The outer end of a low roller conveyor stands on two legs, one against each side plate. The roller axles are 675 mm above the floor; each leg bolts to the plate's outer face with M8 bolts 34 and 69 mm below them, must end at least 10 mm below them to clear a sensor, and is welded at 130 mm above the floor to a sole whose levelling foot stands 30 mm out from the plate. A sheet screen is fastened to the leg's side by an M5 screw, 480 mm above the floor and 15 mm out from the plate; with a package near one edge, a leg bears up to 450 N in a dry hall, and 24 are needed a year.

A leg that bolts flat to a plate and takes a screw from the side wants a flat back and side walls. Channel, 50 x 25 x 4 in S235, has both and stays open, so the bolts can be reached with a spanner. It is sawn to 525 mm, drilled and tapped, then welded to its sole and powder coated.

The top ends 20 mm below the axles, clear of the sensor. Two 9 mm holes, 35 mm apart in the web, keep the leg from swinging.

The foot stands 30 mm off the plate, so 450 N bends the leg with 13.5 Nm. At the flange tips that makes about 11 MPa.

The M5 hole runs through both flanges, so the same piece fits either side of the conveyor when turned round.

The part in CadQuery (millimetres):

```python
"""Leg. Its origin is the middle of its back at the lower end, 130 above the floor; y points away from the side plate."""

import cadquery as cq

CLEAR = {4: 4.5, 5: 5.5, 6: 6.6, 8: 9, 10: 11, 12: 13.5, 14: 15.5}  # ISO 273 clearance holes
ENTRY = 700
ROLLER_D = 50
BED_TIE_Z = -69
BRACKET_Z = -34
BED_Z = ENTRY - ROLLER_D / 2
LEG_W, LEG_H, LEG_WALL = 50, 25, 4
LEG_BOTTOM, LEG_TOP = 130, BED_Z - 20
LEG_SCREW_Y = 15
LEG_SCREW_Z = 480

length = LEG_TOP - LEG_BOTTOM

channel = cq.Workplane("XY").box(LEG_W, LEG_H, length, centered=(True, False, False)).cut(
    cq.Workplane("XY")
    .box(LEG_W - 2 * LEG_WALL, LEG_H, length, centered=(True, False, False))
    .translate((0, LEG_WALL, 0))
)

back_holes = (
    cq.Workplane("XZ")
    .pushPoints([(0, BED_Z + z - LEG_BOTTOM) for z in (BED_TIE_Z, BRACKET_Z)])
    .circle(CLEAR[8] / 2)
    .extrude(-LEG_WALL)
)

screw_holes = (
    cq.Workplane("YZ")
    .center(LEG_SCREW_Y, LEG_SCREW_Z - LEG_BOTTOM)
    .circle(5 / 2)
    .extrude(LEG_W / 2, both=True)
)

result = channel.cut(back_holes).cut(screw_holes)
```
